The battery of our quadcopter rides on this plate. A 2 mm rubber pad, glued on top and sharing the windows beneath it, keeps the battery off the post screws' heads, which stand 1.65 mm high. With x to the right and y forward from the craft's centre, the plate rests on eight M3 posts at x = ±12.25, y = ±30 and ±70.5.

Two camera plates, 2 mm thick at x = ±12, have tabs 5.2 mm long at y = 37.2 and 62.3 to be held from above. The camera's pivot is at y = 57.5, 16 mm below the plate's underside. Its lens, 14.2 mm across, reaches 15 mm ahead of the pivot and tilts 45° up. Two 4.7 mm battery leads come up side by side on the centreline at the tail.

A 0.9 kg battery presses with 65 N in a burst, and its straps go round the plate. Propellers 179 mm across turn about axes at (±129, ±95), so stay well clear of them. Make it light; 20,000 a year.

The longest gap between posts is 60 mm. I treat the battery's 65 N as a point load in the middle, which gives 65 × 60 / 4 = 975 N mm. Between the windows 21 mm of width remains there, so a 2 mm plate sees 975 / (21 × 2²/6) = 70 MPa. That is easy for 7075-T6, blanked and anodised.

The plate is 148.6 mm long and 44 mm at its widest, and stays about 26 mm clear of the propellers. At 45° the lens rises 15 sin 45° + 7.1 cos 45° = 15.6 mm, only 0.4 mm below a plain plate, so an 18 mm wide notch opens the nose above it. A second notch at the tail lets the battery leads up.

The camera plates' tabs enter 2.2 × 5.4 mm slots with relieved corners. Windows along the middle and sides save weight and leave continuous strips between the posts.

The part in FreeCAD (millimetres):

```python
"""Top plate."""

import math
import FreeCAD as App
import Part
from FreeCAD import Vector

POST_X, POST_OUTER_Y, POST_INNER_Y = 12.25, 70.5, 30
M3_CLEAR = 3.2
TOP_T = 2
CHEEK_X, CHEEK_T = 12, 2  # camera plates
TAB_YS = (37.2, 62.3)
TAB_L = 5.2
TAB_PLAY = 0.2
SLOT_RELIEF = 0.65
TOP_WAIST = [(19.8, 21, 8), (19.8, 12, 10), (19, 8, 10), (19, -8, 8), (22.3, -15, 6), (21.5, -20.5, 6)]
TOP_HALF = [(0, 55.8, 8), (8.8, 65, 7), (9, 73.8, 3.1), (15.5, 73.8, 3.1), (15.5, 42, 40), (17.2, 26.5, 10), *TOP_WAIST, (17, -26, 8),
            (15.2, -36, 20), (15.2, -66, 20), (16, -74.8, 4), (7.5, -74.8, 3), (3.5, -66.8, 3.5)]
CAMERA_WINDOW = [(3.5, 52, 3), (6, 53.3, 1), (8.3, 48.7, 1.5), (0, 36, 1.2)]
KITE_WINDOW = [(0, -17.8, 1.5), (5, -24.5, 3), (3.3, -35, 6), (0, -41.5, 1.2)]
SIDE_WINDOWS = [[(4.2, 26.5, 1), (11.3, 21, 1.5), (10.5, 16.5, 3), (4.2, 7.5, 1)],
                [(12.7, 11, 1), (12.7, -8, 3), (16.7, -15.5, 1.5), (11.5, -22, 1.5), (4.3, -13, 2), (4.3, 0.5, 2)],
                [(9.5, -35, 1), (9.5, -63, 1.5), (6, -63, 1.5), (4.2, -59, 2), (4.2, -46, 4)]]
FRONT_POSTS = [(side * POST_X, y) for y in (POST_OUTER_Y, POST_INNER_Y) for side in (-1, 1)]
REAR_POSTS = [(x, -y) for x, y in FRONT_POSTS]


def outline(corners):
    """The face inside corners (x, y, radius), made of lines and tangent arcs."""
    points, turns = [Vector(x, y, 0) for x, y, _ in corners], []
    for k, (point, corner) in enumerate(zip(points, corners)):
        back, on = (points[k - 1] - point).normalize(), (points[(k + 1) % len(points)] - point).normalize()
        radius, half = corner[2], back.getAngle(on) / 2
        run = radius / math.tan(half)
        crown = point + (back + on).normalize() * (radius / math.sin(half) - radius)
        turns.append((point + back * run, crown, point + on * run))
    edges = []
    for k, (start, crown, end) in enumerate(turns):
        if (start - turns[k - 1][2]).dot(points[k] - points[k - 1]) <= 0:
            raise ValueError(f"the radii at {corners[k - 1]} and {corners[k]} overlap")
        edges.append(Part.LineSegment(turns[k - 1][2], start).toShape())
        edges.append(Part.Arc(start, crown, end).toShape())
    return Part.Face(Part.Wire(edges))


def mirrored(corners):
    return [(-x, *rest) for x, *rest in corners[::-1]]


def both_sides(half):
    return half + mirrored([c for c in half if c[0]])


def tab_slots():
    """Slots for the camera plates' tabs, with a relief in each corner."""
    w, l = CHEEK_T + TAB_PLAY, TAB_L + TAB_PLAY
    x, y, r = w / 2, l / 2, SLOT_RELIEF
    edges = [
        Part.LineSegment(Vector(-x, -y, 0), Vector(x, -y, 0)),
        Part.Arc(Vector(x, -y, 0), Vector(x + r, -y + r, 0), Vector(x, -y + 2 * r, 0)),
        Part.LineSegment(Vector(x, -y + 2 * r, 0), Vector(x, y - 2 * r, 0)),
        Part.Arc(Vector(x, y - 2 * r, 0), Vector(x + r, y - r, 0), Vector(x, y, 0)),
        Part.LineSegment(Vector(x, y, 0), Vector(-x, y, 0)),
        Part.Arc(Vector(-x, y, 0), Vector(-x - r, y - r, 0), Vector(-x, y - 2 * r, 0)),
        Part.LineSegment(Vector(-x, y - 2 * r, 0), Vector(-x, -y + 2 * r, 0)),
        Part.Arc(Vector(-x, -y + 2 * r, 0), Vector(-x - r, -y + r, 0), Vector(-x, -y, 0)),
    ]
    slot = Part.Face(Part.Wire([e.toShape() for e in edges]))
    return [slot.translated(Vector(side * CHEEK_X, tab_y, 0)) for side in (-1, 1) for tab_y in TAB_YS]


def pad_windows():
    return [outline(both_sides(KITE_WINDOW)), *(outline(c) for window in SIDE_WINDOWS for c in (window, mirrored(window)))]


def make_top_plate():
    up = Vector(0, 0, TOP_T)
    plate = outline(both_sides(TOP_HALF)).extrude(up)
    openings = [outline(both_sides(CAMERA_WINDOW)), *pad_windows(), *tab_slots()]
    cutters = [face.extrude(up) for face in openings]
    cutters += [Part.makeCylinder(M3_CLEAR / 2, TOP_T, Vector(x, y, 0)) for x, y in FRONT_POSTS + REAR_POSTS]
    return plate.cut(cutters)


result = make_top_plate()
Part.show(result)
```
